A carbon brush in a DC motor needs a guide that also brings it current. Two per motor, 1,000 a year.

Radii are from the motor's axis; other distances from the brush's axis.
- Commutator: 24 mm diameter, with 27 mm risers that start 11.5 mm in front.
- Brush: 8 mm along the motor's axis, 6 mm across, 14 mm long when new; it wears by 5 mm. It is changed from outside, by feel.
- A 14 mm contact disc is clamped on the sleeve's outer end, at 35 mm radius.
- Phenolic is moulded round the sleeve between 20.5 and 34 mm radius, and must hold it firmly.
- The finished unit enters the housing through a 20 mm port.
- A cable lug for M3, 0.8 mm thick, is screwed on at the rear, inside the housing, with a 0.5 mm spring washer and a screw 5 mm long. The rear cover lies 14.5 mm behind.
- 12 A, and 37 A at a start.

The sleeve must conduct, guide and take a thread, so it is free-cutting brass C360: turned, knurled, milled and tapped, then broached right through.

The way is 8.1 × 6.1 mm, 0.1 mm over the brush. It ends at 13.2 mm radius, 1.2 mm from the commutator, and so guides 12.8 mm of a new brush and 7.8 mm of a worn one. A 45° funnel, 11.2 mm wide, is larger than the way's 10.1 mm diagonal and leads the brush in.

An 18 mm foot, 7.3 mm high, passes the port. Its flat, 8.4 mm behind the brush's axis, seats the lug and also serves as the reference for broaching. After lug and washer the screw enters 3.7 mm of a 4.35 mm wall, so it cannot touch the brush.

The 12 mm tube ends in a 14 mm collar. Collar and foot anchor the phenolic between them, and the collar's end face carries the disc.

The model, in OpenSCAD:

```openscad
/*
Brush sleeve. The flat on its foot is the reference for the brush way; a funnel leads the brush in.

The origin lies on the brush's axis at the foot's inner end, 13.2 mm from the motor's axis.
Z points outward, and -X to the motor's rear.
*/

$fn = 96;
eps = 0.01;

COMMUTATOR_D = 24;
BRUSH_W = 8;
BRUSH_T = 6;
BRUSH_L = 14;
BRUSH_PLAY = 0.1;
SPRING_L = 9;
SLEEVE_D = 12;
SLEEVE_GAP = 1.2;
SLEEVE_COLLAR_D = 14;
SLEEVE_COLLAR_H = 3;
SLEEVE_MOUTH_D = 11.2;
// the foot's flat faces the rear, and carries the terminal screw
SLEEVE_FOOT_D = 18;
SLEEVE_FOOT_H = 7.3;
SLEEVE_FLAT = 8.4;
LUG_SCREW_D = 3;
SLEEVE_R = COMMUTATOR_D / 2 + SLEEVE_GAP;
SPRING_R = COMMUTATOR_D / 2 + BRUSH_L;
DISC_R = SPRING_R + SPRING_L;
SLEEVE_L = DISC_R - SLEEVE_R;
LUG_R = SLEEVE_R + SLEEVE_FOOT_H / 2;

module foot() {
    difference() {
        cylinder(d = SLEEVE_FOOT_D, h = SLEEVE_FOOT_H);
        translate([-SLEEVE_FLAT - SLEEVE_FOOT_D, -SLEEVE_FOOT_D, -eps])
            cube([SLEEVE_FOOT_D, 2 * SLEEVE_FOOT_D, SLEEVE_FOOT_H + 2 * eps]);
    }
}

module tube() {
    cylinder(d = SLEEVE_D, h = SLEEVE_L);
}

module collar() {
    translate([0, 0, SLEEVE_L - SLEEVE_COLLAR_H])
        cylinder(d = SLEEVE_COLLAR_D, h = SLEEVE_COLLAR_H);
}

module funnel() {
    translate([0, 0, SLEEVE_L - SLEEVE_MOUTH_D / 2])
        cylinder(r1 = 0, r2 = SLEEVE_MOUTH_D / 2 + eps, h = SLEEVE_MOUTH_D / 2 + eps);
}

module brush_way() {
    translate([0, 0, -eps])
        linear_extrude(SLEEVE_L + 2 * eps)
            square([BRUSH_W + BRUSH_PLAY, BRUSH_T + BRUSH_PLAY], center = true);
}

module screw_hole() {
    translate([0, 0, LUG_R - SLEEVE_R])
        rotate([0, -90, 0])
            cylinder(d = LUG_SCREW_D, h = SLEEVE_FLAT + eps);
}

module sleeve() {
    difference() {
        union() {
            foot();
            tube();
            collar();
        }
        funnel();
        brush_way();
        screw_hole();
    }
}

sleeve();
```
